Tall panels on a pallet vehicle stand on rectangular tube posts. Each post needs a hidden foot that fixes it to the sheet steel pedestal below. Heights are from the pedestal's top, in mm.

- Post: 80 x 40 x 3 tube, inner corners of 2 radius, open at the bottom.
- Its outer 80 mm face has two 9 mm holes for M8 screws, 46 apart, at height 50.
- Pedestal: two M10 screws come up from below, 40 apart along the tube's long side, and reach 13 into the foot. They pass through slots, which let them shift 3 each way along the tube's short side.
- Load: 765 N along the tube's long side, at height 770, when a load leans in hard braking.
- The foot is fixed in the post first, and then lowered onto the pedestal.
- The posts are part of welded frames, so their spacing varies a little.
- Damp air; 120 a year.

At 120 a year, a sawn length of flat bar beats any welded or machined foot. I use S235, 70 x 30 mm, 150 mm long, drilled, tapped and zinc plated.

The tube is 74 x 34 mm inside. A 70 mm width clears its corner radii, so the bar can lie flat against the outer wall, where two M8 screws pull it. The M8 threads run through the full 30 mm.

The load makes 765 N x 0.77 m = 589 N m at the foot. Tilting over the bar's edge, the far M10 screw takes about 10 kN, well within its strength. The two blind threads are 20 mm deep, so a 13 mm screw end never meets the bottom.

The grip of the M8 screws alone doesn't hold the post. At their height the load makes 765 N x 0.72 m = 551 N m. The post tilts over its own edge on the pedestal, which lies 63 and 17 mm to the side of the screws. With 15 kN of clamping force each and a friction of 0.15, they hold 2.25 kN x 0.08 m = 180 N m. So in hard braking the post slips by the 0.5 mm play in its holes and leans about 0.5 degrees, or 6 mm at the load's height.

Then the far M8 screw bears on the edge of its hole, with at most 551 N m / 0.063 m = 8.7 kN. A screw of class 8.8 shears at about 17 kN, and a 3 mm wall of S235 bears about 20 kN, so the joint holds. The bar's edges stand 2 mm from the tube's narrow walls, and don't help. As the joint can shift, the M8 screws must go in with thread locker.

The model, in CadQuery:

```python
"""Foot spigot."""

import cadquery as cq

SIDES = (-1, 1)
PITCH = {3: 0.5, 4: 0.7, 5: 0.8, 6: 1, 8: 1.25, 10: 1.5, 12: 1.75, 18: 1, 22: 1.5, 25: 1.5}  # M18 and up are fine threads
POST_HOLES = 23
FOOT_HOLE_Z = 50
SPIGOT = (70, 30)
FOOT_L = 150
FOOT_BOLTS = 20


def tap_drill(d):
    """Core diameter of a thread, and how much deeper than the thread a blind hole is drilled."""
    return round(d - PITCH[d] + 0.01, 1), 3 * PITCH[d]


def blind_tap(d, points, depth):
    core, extra = tap_drill(d)
    thread = cq.Workplane("XY").pushPoints(points).circle(d / 2).extrude(depth)
    return thread.union(cq.Workplane("XY").pushPoints(points).circle(core / 2).extrude(depth + extra))


SPIGOT_THREAD = 20
length = FOOT_L
side_z = FOOT_HOLE_Z
bolts = (-FOOT_BOLTS, FOOT_BOLTS)

side_holes = (
    cq.Workplane("XZ")
    .pushPoints([(s * POST_HOLES, side_z) for s in SIDES])
    .circle(8 / 2)
    .extrude(SPIGOT[1], both=True)
)

result = (
    cq.Workplane("XY")
    .box(*SPIGOT, length, centered=(True, True, False))
    .cut(side_holes)
    .cut(blind_tap(10, [(x, 0) for x in bolts], SPIGOT_THREAD))
)
```
